On the rear slope of a toy's body, 60° from level, this panel carries a two-cell battery holder: 55 g with its cells, and about 12 N when a child changes them. Distances s run down the slope from the body's apex and x across from the middle. Four upright plates, 2.5 mm thick, push tabs 12 mm wide and 2.5 mm long through the panel, at x ±18, s 47.5 and x ±10.65, s 34. The inner two also have edge slits for 2 x 10 mm countersunk wood screws with 4 mm heads at s 44. The holder's flat underside covers x ±16 from s 14 to 72, with 2.2 mm holes in its 1.2 mm floor at x 0, s 43 and 59, for blunt 2 x 6 mm tapping screws. Two soldered leads, 1.3 mm thick, leave its lower end at x ±7.4, s 72.9 and go into the body. The toy's legs circle past at x ±28.7, and below s 75 crank arms pass at x ±24.2. Build 5,000 a year, for indoor use.

The holder lies right over the deck's own screws, so these have to be countersunk: 4 mm heads in 4.2 mm countersinks sit 0.1 mm below the face. The deck is 2.5 mm plywood, laser cut, and the tabs end flush in it for the same reason.

It is 67 mm long, from s 10 to 77, which shows 4 mm above the holder and 5 mm below. A width of 45 mm leaves 3.1 mm of wood outside the outer slots, 6.2 mm to the legs and about 2 mm to the crank arms at the rounded lower corners. The slots are 2.8 x 12.2 mm for an easy push fit.

The holder's screws cut their thread in 1.4 mm pilots. One ply of 2.5 mm is a short grip, enough for 12 N if they are not overtightened.

The leads are already soldered when the deck goes on, so closed holes won't do. Notches open to the lower edge let them in sideways, and at 1.1 mm wide they pinch the 1.3 mm leads.

The part in build123d (millimetres):

```python
"""Battery deck. Its origin is the middle of its upper end; y runs down the slope."""

from build123d import *

SIDES = (-1, 1)
PLY = 2.5
TAB = 12
SLOT_PLAY, TAB_PLAY = 0.3, 0.2              # across the ply, and along a tab
SCREW_HOLE = 2.4
COUNTERSINK = 4.2
SIDE_PITCH = 36
SIDE_TAB_AT = 47.5
PANEL_WIDTH = 45
PANEL_RADIUS = 2.5
DECK_AT = 10
DECK_LENGTH = 67
CHEEK_TAB_AT = 34
CHEEK_SCREW_AT = 44
TAPPING = 2
WOOD_PILOT = 0.7 * TAPPING
BOX_WIDTH = 18.8
HOLDER_AT = 14
HOLDER_LENGTH = 58
FLOOR_HOLE_PITCH = 8
CELL_X = 7.4
EYELET_RIM_HEIGHT = 0.6
EYELET_SEAT_DEPTH = 0.4
HOLDER_SCREWS = (0, 2 * FLOOR_HOLE_PITCH)
LEAD, LEAD_NOTCH = 1.3, 1.1
HOLDER_MIDDLE_AT = HOLDER_AT + HOLDER_LENGTH / 2
LEAD_AT = HOLDER_AT + HOLDER_LENGTH + EYELET_RIM_HEIGHT - EYELET_SEAT_DEPTH + LEAD / 2
CHEEK_X = (BOX_WIDTH + PLY) / 2
SIDE_X = SIDE_PITCH / 2
DECK_SCREWS = [(side * CHEEK_X, CHEEK_SCREW_AT - DECK_AT) for side in SIDES]
DECK_PILOTS = [(0, HOLDER_MIDDLE_AT + y - DECK_AT) for y in HOLDER_SCREWS]

with BuildPart() as deck:
    with BuildSketch():
        RectangleRounded(PANEL_WIDTH, DECK_LENGTH, PANEL_RADIUS, align=(Align.CENTER, Align.MIN))
        with Locations(*[(side * x, at - DECK_AT) for side in SIDES for x, at in ((SIDE_X, SIDE_TAB_AT), (CHEEK_X, CHEEK_TAB_AT))]):
            Rectangle(PLY + SLOT_PLAY, TAB + TAB_PLAY, mode=Mode.SUBTRACT)
        with Locations(*DECK_PILOTS):
            Circle(WOOD_PILOT / 2, mode=Mode.SUBTRACT)
        # Open notches that pinch the leads, which go in and out without unsoldering
        for side in SIDES:
            SlotCenterPoint((side * CELL_X, DECK_LENGTH), (side * CELL_X, LEAD_AT - DECK_AT), LEAD_NOTCH, mode=Mode.SUBTRACT)
    extrude(amount=PLY)
    with Locations(*[(x, y, PLY) for x, y in DECK_SCREWS]):
        CounterSinkHole(SCREW_HOLE / 2, COUNTERSINK / 2, PLY, 90)

result = deck.part
```
